In a robot's largest joint, one body must hold gear and motor in line and carry the next link at its side. Datum: the joint's output face, z = 0, on its axis.

- Gear: from z = 20 to 62. Its turning part, 142 mm across, ends at z = 47.5. Its fixed ring, 110 mm across, seats at z = 62 on an 86 x 1.5 mm O-ring, with sixteen M5 screws on a 100 mm circle.
- Shaft: a 32 x 4 mm seal from z = 62, and a 47 x 12 mm bearing from z = 67.5.
- Stator: 115 mm across, stack from z = 82 to 107, with 7 mm of winding at each end. Two radial M4 set screws key it at z = 94.5, 15° to either side of the side link's axis.
- A plate 138 mm across sits at z = 118.5, on four M3 screws 65 mm out.
- Side link: axis at z = 89.3, face 86 mm out, spigot 115.9 x 6 mm, twelve M6 screws on a 132 mm circle. An M3 alignment screw goes in radially from the cap's side, 4.2 mm behind the face.
- A cap closes the top on a plane sloping 13°, at z = 148 on the axis.
- The lower end is at z = 12. Up to z = 14 it carries a slide ring, 146 mm inside, with a rubber ring over it.
- Outside about 150 mm across; 330 N m at work, 500 N m in a hard stop.
- 3,000 a year.

Gear, bearing and motor must share one axis, so a single piece holds all their seats, machined after casting. The inside is wider than its openings: the side port is about 141 mm across behind a 116 mm mouth. That calls for a sand core, and 3,000 a year pay for a metal die round it. A356 fills thin walls well.

The barrel's wall is 3.5 mm. A 7.5 mm bulkhead carries the gear on one side and the front bearing on the other. Above it, a sleeve with a 4 mm wall takes the stator, with a rib under each of the four M3 threads. The two ribs away from the side port tie the sleeve to the barrel; the other two end free in the port's opening.

Seats are cast with 1 to 2.5 mm of stock, and with 4 mm or more in the corners of the gear's and the front bearing's seats. Core corners have 2 mm fillets, also at the roots of the ribs and of the set screws' bosses, and where the floor of the side port's mouth meets the barrel. With sharp corners there, the casting can tear as it shrinks. One corner on each side is still drawn sharp, at z = 66.5, where the side port's wall meets the barrel's edge and the 1 mm step over the pocket; it must be rounded too before the core box is made. The side port's flange is 9 mm thick for the M6 threads. Two pockets beside the gear's barrel take out metal that would freeze late, and leave a 54 mm keel where the casting is gated.

The model, in build123d:

```python
"""Large housing."""

import functools
from dataclasses import dataclass
from math import cos, dist, radians, tan
from build123d import *

@dataclass(frozen=True)
class Module:
    """One size of joint. z runs from the output face to the cap; the side port points along +x."""
    name: str
    r: float  # barrel and side port
    centre: float  # output face to the side port's axis
    port: float  # joint axis to the side port's face
    top: float  # output face to the cap's crown
    slope: float  # of the cap's rim, degrees
    blend: float  # between barrel and side port, and round the cap's edge
    crown: float
    # Seam: a lip with keyholes, a groove for the screw heads and an open spanner, and a land for the rings
    lip: float
    groove: float
    land: float
    pilot_r: float
    seam_r: float
    seam_screw: tuple  # size, length
    seam_thread: float
    port_wall: float
    # Strain wave gear with its crossed roller bearing, in the sizes of the hollow hat units SHG-2SH
    gear_size: int
    gear_z: float
    gear_length: float
    gear_r: float
    brim_r: float
    race_r: float
    roller: float
    spline_r: float
    spline_width: float
    spline_circle_r: float
    spline_count: int
    gear_screws: tuple  # size, length at the output, length at the circular spline
    o_rings: tuple  # bores: under the flexspline's brim, over the circular spline
    bulkhead: float
    # Frameless motor and its bearings
    stator_r: float
    gap_r: float
    stack: float
    end_turns: float
    rotor_seat_r: float
    sleeve_r: float
    bearing: tuple  # name, outside radius, width, radius between the rings
    ball: float
    deck: float  # output face to the top of the rear plate
    # Brake and electronics under the cap
    post_r: float
    post_angles: tuple
    posts: tuple  # lengths under the board, under the cover plate, under the cap
    brake_r: float
    brake_angle: float
    star_root: float  # width of the star's arms at its hub
    clutch: tuple  # wave springs nested in its stack, their thickness, the stack's fitted height
    motor_angle: float
    key_angle: float  # the way by which a key reaches the output encoder's set screw, over the rim
    switch_r: float  # joint axis to the row of MOSFETs
    inlet: str  # the way by which the supply comes in

    groove_top = property(lambda m: m.lip + m.groove)
    seam_top = property(lambda m: m.groove_top + m.land)
    land_r = property(lambda m: m.r - SEAM_RING - SLIDE_RING)
    pilot_depth = property(lambda m: m.port_wall + 0.5)
    spigot_r = property(lambda m: m.pilot_r - SPIGOT_PLAY)
    dish_r = property(lambda m: m.pilot_r - SPIGOT_WALL)
    dish_floor = property(lambda m: m.gear_z - DISH_WEB)
    inside_r = property(lambda m: m.r - WALL)
    pitch_r = property(lambda m: round(m.gear_size * 1.27, 1))  # the size is the pitch diameter in tenths of an inch
    gear_top = property(lambda m: m.gear_z + m.gear_length)
    hub_z = property(lambda m: m.gear_z + HUB_START)
    seal_top = property(lambda m: m.gear_z + SEAL_BOSS)
    floor = property(lambda m: m.gear_top + m.bulkhead)
    front_bearing_z = property(lambda m: m.gear_top + SEAL_WIDTH + WAVE_SPRING)
    rear_bearing_z = property(lambda m: m.deck - BEARING_LIP[1] - m.bearing[2])
    stack_z = property(lambda m: m.floor + m.gear_screws[0] + GEAR_GAP + m.end_turns)
    sleeve_bore_r = property(lambda m: m.stator_r + SLIP / 2)
    sleeve_top = property(lambda m: m.deck - REAR_FLANGE)
    deck_r = property(lambda m: m.post_r + POST_MARGIN)
    wire_flat = property(lambda m: m.inside_r - WIRE_WAY)
    socket_r = property(lambda m: m.wire_flat - SOCKET_INSET)
    star_r = property(lambda m: m.brake_r - PIN_GUIDE_R - STAR_GAP)
    board_z = property(lambda m: m.deck + m.posts[0])
    cover_z = property(lambda m: m.board_z + BOARD + m.posts[1])
    boss_z = property(lambda m: m.cover_z + COVER + m.posts[2])
    gasket_r = property(lambda m: m.r - GASKET_INSET)
    rim_z = property(lambda m: m.centre + m.r + RIM_RISE - m.r * tan(radians(m.slope)))


LARGE = Module(
    "Large", r=75, centre=89.3, port=86, top=183, slope=13, blend=9, crown=3,
    lip=5, groove=7, land=2, pilot_r=58, seam_r=66, seam_screw=(6, 16), seam_thread=11.5, port_wall=9,
    gear_size=32, gear_z=20, gear_length=42, gear_r=71, brim_r=57, race_r=57.5, roller=4, spline_r=55, spline_width=14, spline_circle_r=50,
    spline_count=16, gear_screws=(5, 16, 30), o_rings=(117, 86), bulkhead=7.5,
    stator_r=57.5, gap_r=36, stack=25, end_turns=7, rotor_seat_r=20, sleeve_r=61.5, bearing=("6005", 23.5, 12, 16), ball=6, deck=122,
    post_r=65, post_angles=(45, 135, 225, 315), posts=(20, 20, 8), brake_r=52, brake_angle=180, star_root=12, clutch=(6, 0.5, 4),
    motor_angle=270, key_angle=105, switch_r=44, inlet="tube")
MEDIUM = Module(
    "Medium", r=59, centre=71, port=70.5, top=145, slope=14, blend=8, crown=2.5,
    lip=3.5, groove=5.2, land=2, pilot_r=45, seam_r=51, seam_screw=(4, 12), seam_thread=9.5, port_wall=8,
    gear_size=25, gear_z=15.5, gear_length=34, gear_r=55, brim_r=44, race_r=44.5, roller=3, spline_r=42.5, spline_width=10, spline_circle_r=38.5,
    spline_count=16, gear_screws=(4, 12, 25), o_rings=(90, 66), bulkhead=5,
    stator_r=44, gap_r=28, stack=20, end_turns=4.5, rotor_seat_r=16, sleeve_r=47.5, bearing=("6805", 18.5, 7, 14.4), ball=3.5, deck=94,
    post_r=49, post_angles=(45, 135, 225, 315), posts=(15, 18, 5), brake_r=39, brake_angle=180, star_root=9, clutch=(3, 0.5, 2),
    motor_angle=270, key_angle=105, switch_r=25.5, inlet="port")
WALL, PORT_TAPER, RIM_RISE = 3.5, 1, 1
STOCK, CORE_FILLET, RIB = 1.5, 2, 9  # machining stock, cast corners and the ribs under the posts
KEEL = {LARGE: 54, MEDIUM: 40}  # width of the metal that stays at the gate, between the side port's two pockets; a wrist's port is thin enough without
POCKET_STEP = 1  # the port's wall is so much thicker round the pockets, which lie nearer the gate
SEAM_RING = 1.2
SLIDE_RING = 0.8
SPIGOT_WALL = 4
SPIGOT_PLAY = 0.05
DISH_WEB = 4
SLIP = 0.02
LEAD_IN = 0.5
SEAM_SCREWS = 12  # as many as the gear has at its output, whose screws go in through the keyholes
ALIGN_Z = 4.2
ALIGN_SEAT = 7.5
ALIGN_PAD = 2.5  # cast wall behind its counterbore
GEAR_GAP = 0.5
SPLINE_PILOT = 2.5
HUB_START = 15
SEAL_BOSS = 11
SEAL_WIDTH = 4
MOTOR_SEAL_R = 16
O_RING, O_GROOVE = 1.5, (2, 1.15)  # cord; width and depth of its groove
STATOR_SCREW = (4, 8)
STATOR_SCREW_ANGLES = (-15, 15)
STATOR_BOSS = (4.5, 7)
BEARING_LIP, WAVE_SPRING, STATOR_LEDGE = (1.5, 1), 1.5, 1
REAR_FLANGE = 3.5
BOSS_WALL = 2.5
POST_MARGIN = 4
POST_THREAD = 8
STAR_GAP = 0.5
PIN_GUIDE_R = 2.5
BOARD = 1.6
COVER = 1
WIRE_WAY = 7
SOCKET_INSET = 7
GASKET_INSET = 0.3
PITCH = {2: 0.4, 3: 0.5, 4: 0.7, 5: 0.8, 6: 1, 8: 1.25, 10: 1.5, 12: 1.75}
TAP_DRILL = {2: 1.6, 3: 2.5, 4: 3.3, 5: 4.2, 6: 5, 8: 6.8, 10: 8.5}
CLEARANCE = {3: 3.4, 4: 4.5, 5: 5.5, 6: 6.6, 8: 9, 10: 11}
COUNTERBORE = {3: 6, 6: 11}
UP = (Align.CENTER, Align.CENTER, Align.MIN)
CUT = Mode.SUBTRACT
SIDEWAYS = Rot(0, 90, 0)


def turned(corners, mode=Mode.ADD, rounding=0):
    """Revolves a half section about z. A corner is (r, z), or (r, z, chamfer)."""
    points = []
    for before, (r, z, *chamfer), after in zip(corners[-1:] + corners, corners, corners[1:] + corners[:1]):
        for other in (before, after) if chamfer else ():
            share = chamfer[0] / dist((r, z), other[:2])
            points.append((r + (other[0] - r) * share, z + (other[1] - z) * share))
        if not chamfer and (r, z) != before:
            points.append((r, z))
    with BuildSketch(Plane.XZ) as section:
        Polygon(*points, align=None)
        if rounding:
            fillet(section.vertices().filter_by(lambda v: v.X > 0), rounding)
    revolve(section.sketch, Axis.Z, mode=mode)


def rod(r, z0, z1, mode=Mode.ADD):
    with Locations((0, 0, z0)):
        Cylinder(r, z1 - z0, align=UP, mode=mode)


def at_angles(r, angles, z=0):
    return [Rot(0, 0, angle) * Pos(r, 0, z) for angle in angles]


def bolt_circle(r, count, z=0, turn=0):
    """Evenly spaced places that straddle +x."""
    return at_angles(r, [(k + 0.5) * 360 / count + turn for k in range(count)], z)


def drill_depth(size, thread):
    return thread + 2.5 * PITCH[size]


@functools.cache
def blind_hole(d, depth, drill, drilled):
    """A tapped or reamed hole down from z = 0, with its drilled end."""
    with BuildPart() as hole:
        turned([(0, 0), (d / 2, 0), (d / 2, -depth), (drill / 2, -depth), (drill / 2, -drilled), (0, -drilled - 0.3 * drill)])
    return hole.part


def tapped(size, thread):
    add(blind_hole(size, thread, TAP_DRILL[size], drill_depth(size, thread)), mode=CUT)


def o_ring_groove(bore, z):
    """A groove in a face, from z upward."""
    r, (width, depth) = (bore + O_RING) / 2, O_GROOVE
    turned([(r - width / 2, z), (r + width / 2, z), (r + width / 2, z + depth), (r - width / 2, z + depth)], CUT)


def side_port(m):
    """The seam at a housing's side port: z out of the face, x toward the cap."""
    return Plane((m.port, 0, m.centre), x_dir=(0, 0, 1), z_dir=(1, 0, 0)).location


def rim(m, lift=0):
    """The sloping plane on which gasket and cap lie."""
    return Pos(0, 0, m.rim_z + lift / cos(radians(m.slope))) * Rot(0, -m.slope, 0)


def alignment_seat(m):
    return Pos(m.pilot_r + ALIGN_SEAT, 0, -ALIGN_Z) * SIDEWAYS


def stator_screws(m, out, stack_z):
    """Radial places that a key reaches through the side port, behind two of the stator's teeth."""
    return [place * SIDEWAYS for place in at_angles(m.stator_r + out, STATOR_SCREW_ANGLES, stack_z + m.stack / 2)]


@functools.cache
def pilot_bore(m):
    with BuildPart() as bore:
        turned([(0, -m.pilot_depth), (m.pilot_r, -m.pilot_depth), (m.pilot_r, 0, LEAD_IN), (m.r + 5, 0), (m.r + 5, 5), (0, 5)])
    return bore.part


def threaded_seam(m, face=Location()):
    """The half of a seam that holds the screws: face, pilot bore, threads and alignment screw."""
    with Locations(face):
        add(pilot_bore(m), mode=CUT)
    with Locations([face * place for place in bolt_circle(m.seam_r, SEAM_SCREWS)]):
        tapped(m.seam_screw[0], m.seam_thread)
    with Locations(face * alignment_seat(m)):
        rod(1.5, -ALIGN_SEAT - 0.5, 0, CUT)
        rod(COUNTERBORE[3] / 2, 0, m.r - m.pilot_r, CUT)


def alignment_pad(m, face=Location()):
    """A dent in a sand core, which leaves a pad behind the alignment screw's counterbore"""
    with Locations(face * alignment_seat(m)):
        rod(COUNTERBORE[3] / 2 + ALIGN_PAD, -ALIGN_PAD, m.r - m.pilot_r, CUT)


@functools.cache
def housing_skin(m):
    """The T as cast, with stock on its three ends."""
    with BuildPart() as skin:
        with Locations(Rot(0, 0, 180)):
            rod(m.r, -m.blend, m.top + m.blend)
        with Locations(Pos(0, 0, m.centre) * SIDEWAYS):
            Cone(m.r - PORT_TAPER, m.r, m.port + STOCK, align=UP)
        fillet(skin.edges().filter_by(GeomType.BSPLINE), m.blend)
        split(bisect_by=Plane(rim(m, STOCK)), keep=Keep.BOTTOM)
        split(bisect_by=Plane.XY.offset(m.groove_top - STOCK))
    return skin.part


def port_pockets(m):
    """Core out the side port's lower half on both sides of the gear's barrel, so that its wall freezes before the gated flange"""
    with BuildPart() as pockets:
        with Locations(Pos(0, 0, m.centre) * SIDEWAYS):
            rod(m.inside_r - PORT_TAPER - POCKET_STEP, 0, m.port - m.port_wall)
        split(bisect_by=Plane.ZX.offset(KEEL[m] / 2))
        split(bisect_by=Plane.XY.offset(m.floor + 2 * CORE_FILLET), keep=Keep.BOTTOM)
        rod(m.r + 0.5, 0, m.top, CUT)
        fillet(pockets.edges(), CORE_FILLET)
        mirror(about=Plane.XZ)
    return pockets.part


def port_mouth(m, prints):
    """The side port's mouth, with a fillet where its floor meets the gear's barrel"""
    with BuildPart() as mouth:
        with Locations(Pos(0, 0, m.centre) * SIDEWAYS):
            rod(m.pilot_r - STOCK, 0, m.port + prints)
        with Locations(Rot(0, 0, 180)):
            rod(m.r + 0.75, 0, m.top, CUT)
        fillet(mouth.edges().filter_by(GeomType.BSPLINE), CORE_FILLET)
    return mouth.part


def sleeve_room(m):
    """The room round the motor sleeve from one rib to the next, about +x. Its fillets are those at the ribs' roots"""
    low, high, half = m.gear_top + 2, m.deck + 2 * CORE_FILLET, 180 / len(m.post_angles)
    with BuildPart() as room:
        with Locations(Rot(0, 0, 180)):
            rod(m.inside_r - 0.1, low, high)
            rod(m.sleeve_r, low, high, CUT)
        for side in (-1, 1):
            split(bisect_by=Plane(Rot(0, 0, side * half) * Pos(0, -side * RIB / 2, 0) * Rot(side * 90, 0, 0)))
        fillet(room.edges().sort_by(Axis.Z)[:-4], CORE_FILLET)  # all but the top's, which is open
    return room.part


def stator_bosses(m):
    """The set screws' bosses with fillets at their roots, on a ring that lies inside the motor sleeve's wall"""
    with BuildPart() as bosses:
        with Locations(Rot(0, 0, 180)):
            rod(m.sleeve_r - 0.1, m.floor, m.sleeve_top)
        with Locations(stator_screws(m, 0, m.stack_z)):
            rod(STATOR_BOSS[0], 0, STATOR_BOSS[1])
        fillet(bosses.edges().filter_by(GeomType.BSPLINE), CORE_FILLET)
        rod(m.stator_r, m.floor, m.sleeve_top, CUT)
    return bosses.part


@functools.cache
def housing_core(m, prints=5):
    """What the sand core leaves hollow: gear room, motor sleeve, the room round it and the side port"""
    web_under, web_top = m.gear_top - SPLINE_PILOT - STOCK, m.gear_top + 2
    bore_r, boss_r = MOTOR_SEAL_R - STOCK, m.bearing[1] + BOSS_WALL + 1
    boss_top, motor_r = m.front_bearing_z + m.bearing[2] + 1, m.stator_r - STATOR_LEDGE - 1
    port_r, port_floor = m.inside_r - CORE_FILLET - 0.5, web_top + CORE_FILLET + 0.5
    with BuildPart() as core:
        with Locations(Pos(0, 0, m.centre) * SIDEWAYS):
            rod(m.inside_r - PORT_TAPER, 0, m.port - m.port_wall)
        fillet(core.edges().sort_by(Axis.X)[-1], CORE_FILLET)
        # The ribs that end free in the port end at port_r, with a fillet down to the port's floor
        turned([(0, 0), (2 * m.r, 0), (2 * m.r, port_floor), (port_r, port_floor), (port_r, m.top), (0, m.top)], CUT, CORE_FILLET)
        add(port_mouth(m, prints))
        if m in KEEL:
            add(port_pockets(m))
        turned([(0, -prints), (m.inside_r - 1, -prints), (m.inside_r - 1, web_under), (bore_r, web_under),
                (bore_r, m.front_bearing_z - 1), (m.bearing[1] - STOCK, m.front_bearing_z + 3), (m.bearing[1] - STOCK, boss_top),
                (boss_r, boss_top), (boss_r, m.floor + 1), (motor_r, m.floor + 1), (motor_r, m.sleeve_top + STOCK + 1),
                (m.inside_r, m.sleeve_top + STOCK + 1), (m.inside_r, m.top + prints), (0, m.top + prints)], rounding=CORE_FILLET)
        if m is LARGE:  # its bulkhead would freeze last, so the circular spline's recess is cast in
            turned([(0, 0), (m.spline_r - STOCK, 0), (m.spline_r - STOCK, m.gear_top - STOCK, SPLINE_PILOT + 0.5), (0, m.gear_top - STOCK)])
        with Locations(at_angles(0, [angle + 180 / len(m.post_angles) for angle in m.post_angles])):  # the ribs stay between these
            add(sleeve_room(m))
        add(stator_bosses(m), mode=CUT)
        if m is not LARGE:  # the large port's flange is thick enough without
            alignment_pad(m, side_port(m))
    return core.part


m = LARGE

_, bearing_r, bearing_width, _ = m.bearing
boss_r, boss_top, ledge_r = bearing_r + BOSS_WALL, m.front_bearing_z + bearing_width, m.stator_r - STATOR_LEDGE
web_under, lip_top = m.gear_top - SPLINE_PILOT, m.gear_top + SEAL_WIDTH
with BuildPart() as housing:
    add(housing_skin(m))
    add(housing_core(m), mode=CUT)
    split(bisect_by=Plane(rim(m)), keep=Keep.BOTTOM)
    # Ring land, gear room, pilot of the circular spline, and the seats of seal, front bearing and stator
    turned([(0, 0), (m.r + m.blend + 1, 0), (m.r + m.blend + 1, m.seam_top), (m.land_r, m.seam_top), (m.land_r, m.groove_top),
            (m.inside_r, m.groove_top), (m.inside_r, web_under), (m.spline_r, web_under, LEAD_IN), (m.spline_r, m.gear_top),
            (MOTOR_SEAL_R, m.gear_top, LEAD_IN), (MOTOR_SEAL_R, lip_top), (bearing_r, lip_top), (bearing_r, boss_top, LEAD_IN),
            (boss_r, boss_top), (boss_r, m.floor), (ledge_r, m.floor), (ledge_r, m.stack_z), (m.sleeve_bore_r, m.stack_z),
            (m.sleeve_bore_r, m.sleeve_top, LEAD_IN), (m.deck_r + 0.5, m.sleeve_top), (m.deck_r + 0.5, m.deck), (0, m.deck)], CUT)
    o_ring_groove(m.o_rings[1], m.gear_top)
    with Locations(bolt_circle(m.spline_circle_r, m.spline_count)):
        rod(CLEARANCE[m.gear_screws[0]] / 2, m.gear_top, m.floor, CUT)
    with Locations(at_angles(m.post_r, m.post_angles, m.sleeve_top)):
        tapped(3, POST_THREAD)
    with Locations(stator_screws(m, 0, m.stack_z)):
        rod(STATOR_SCREW[0] / 2, -1, STATOR_BOSS[1], CUT)
    threaded_seam(m, side_port(m))

result = housing.part
```
